On a model helicopter's tail rotor, this part slides along the spinning shaft to change the blades' pitch. It turns with the shaft at 8,870 rpm.

- Shaft: 5 mm, hardened and ground.
- Fixed faces on the shaft leave 40 mm. The part travels 14 mm between them.
- It carries, in order from the inboard end: two 7 × 11 × 3 mm bearings with a 4 mm spacer between them, then a plastic plate with a 6.5 mm bore, 11.5 mm long.
- The plate must hold fast and clamp the bearings' inner rings.
- A non-turning ring on the bearings is pushed along the shaft, 10.5 mm off its axis, with up to 77 N. The part must not jam.
- Play on the shaft at most 0.05 mm.
- 1,500 a year.

An off-centre push tries to cock the sleeve, so length matters most. At 25 mm long and with a 10.5 mm offset, it would jam only above a friction coefficient of 25 / (2 × 10.5) = 1.2. Brass on ground steel is far below that. It also fits the 26 mm that the travel leaves.

I turn it from C360 brass, with seats, knurl and bore in one chucking, so they run true at 8,870 rpm. The bore is 5.03 mm, for 0.03 mm of play.

A collar 8.2 mm across holds the first bearing. The 7 mm seat is 9.8 mm long, 0.2 mm less than the stack of bearings and spacer, so the plate presses on the inner ring and not on the step. Beyond it the sleeve is knurled to 6.58 mm, which grips the plate's 6.5 mm bore. The wall there is about 0.8 mm.

The model, in CadQuery:

```python
"""Slider sleeve. Its seat for the pitch plate is knurled."""

import math
import cadquery as cq

TAIL_PITCH = 5
KNURL_PRESS = 0.08
SLIDER_BEARING = (7, 11, 3)  # MR117
TAIL_SHAFT = (5, -16, 68)
TAIL_HUB_W = 62
TAIL_ARM = 14
TAIL_LINK = 17
PLATE_ARM = 13
PITCH_PLATE_T = 4.5
PLATE_BOSS, PLATE_SEAT, RING_RIB = 7, 6.5, 4
SLEEVE_LENGTH = 25


def sin(angle):
    return math.sin(math.radians(angle))


def cos(angle):
    return math.cos(math.radians(angle))


PLATE_W = TAIL_HUB_W - TAIL_ARM * sin(TAIL_PITCH) - math.sqrt(TAIL_LINK ** 2 - (TAIL_ARM * cos(TAIL_PITCH) - PLATE_ARM) ** 2)
RING_HALF = SLIDER_BEARING[2] + RING_RIB / 2
RING_W = PLATE_W - PITCH_PLATE_T / 2 - PLATE_BOSS - RING_HALF
SLEEVE_FOOT, SLEEVE_STEP = RING_W - PLATE_W - RING_HALF, -0.2 - PITCH_PLATE_T / 2 - PLATE_BOSS  # under and over the bearings, from the pitch plate's middle
KNURL_R, SLEEVE_TOP = (PLATE_SEAT + KNURL_PRESS) / 2, SLEEVE_FOOT - 0.8 + SLEEVE_LENGTH
SLIDER_PROFILE = [(TAIL_SHAFT[0] / 2 + 0.015, SLEEVE_FOOT - 0.8), (4.1, SLEEVE_FOOT - 0.8), (4.1, SLEEVE_FOOT), (SLIDER_BEARING[0] / 2, SLEEVE_FOOT),
                  (SLIDER_BEARING[0] / 2, SLEEVE_STEP), (KNURL_R, SLEEVE_STEP), (KNURL_R, SLEEVE_TOP - 0.3), (KNURL_R - 0.3, SLEEVE_TOP), (TAIL_SHAFT[0] / 2 + 0.015, SLEEVE_TOP)]

sleeve = cq.Workplane("XZ").polyline(SLIDER_PROFILE).close().revolve(360, (0, 0, 0), (0, 1, 0))

result = sleeve
```
